Two circuit boards lie flat on each other in a quadcopter and must not short. An insulating layer goes between them. Datum: the boards' common centre.

- Upper board: an octagon 27 mm long in x and 24 mm in y, with its corners cut at 45 degrees, 13.4 mm from the centre.
- Lower board: larger, with edges 15.56 mm from the centre on the diagonals.
- Eight 0.5 mm pins, in 0.6 mm holes, join the boards at x = ±12.6, y = ±2.7 and ±4. They allow a gap of at most 0.2 mm.
- On the diagonal between +x and +y, a metal USB socket overhangs three bare motor pads, 14.45 mm out and 2.1 mm apart. These must be covered.
- On the other three diagonals, pads outside the upper board are soldered from above and stay bare.
- Up to 12.6 V; dry air; 10,000 a year.

At 12.6 V almost any unbroken film insulates, so thickness follows from the pins: 0.1 mm is half the gap they allow. Self-adhesive PET stays where it is laid while the upper board goes on. It is cut from the roll on a steel-rule die, one piece a stroke.

The film ends at x = ±11.8, between the two rows of pins. That leaves 0.5 mm to their holes and saves punching eight small ones. Elsewhere it follows the upper board's outline, so the pads on three diagonals stay bare.

On the fourth diagonal a tongue 8.2 mm wide runs out to 15.46 mm, 0.1 mm short of the lower board's edge. It covers the three pads under the USB socket with about 2 mm to spare on each side of the outer pads' centres. All corners are rounded to 1 mm, which suits a bent steel rule and gives the film no sharp tip to lift.

The model, in CadQuery:

```python
"""Board film."""

import math
import cadquery as cq

FILM_T = 0.1  # insulates the two boards from each other
ESC_DIAGONAL = 22
FC_Y = 12
FC_DIAGONAL = 19
USB_HEADING = 45  # the USB socket's diagonal, in degrees from +x towards +y
MOTOR_PAD_PITCH = 2.1
BOARD_PIN_X = 12.6
FILM_X, FILM_CORNER = BOARD_PIN_X - 0.8, 1


def along_arm(heading, radius, across=0):
    a = math.radians(heading)
    return radius * math.cos(a) - across * math.sin(a), radius * math.sin(a) + across * math.cos(a)


def film_outline():
    """The upper board's outline between the two rows of pins, with a tongue over the motor pads that lie under the USB socket."""
    end, side, tongue = FC_DIAGONAL - FILM_X, FC_DIAGONAL - FC_Y, ESC_DIAGONAL / math.sqrt(2) - 0.1
    half_width = MOTOR_PAD_PITCH + 2
    right, left = (along_arm(USB_HEADING, tongue, way * half_width) for way in (1, -1))
    return [(-FILM_X, end), (-FILM_X, -end), (-side, -FC_Y), (side, -FC_Y), (FILM_X, -end), (FILM_X, left[1] - left[0] + FILM_X), left, right,
            (right[0] - right[1] + FC_Y, FC_Y), (-side, FC_Y)]


film = (
    cq.Workplane("XY")
    .polyline(film_outline())
    .close()
    .extrude(FILM_T)
    .edges("|Z")
    .fillet(FILM_CORNER)
)

result = film
```
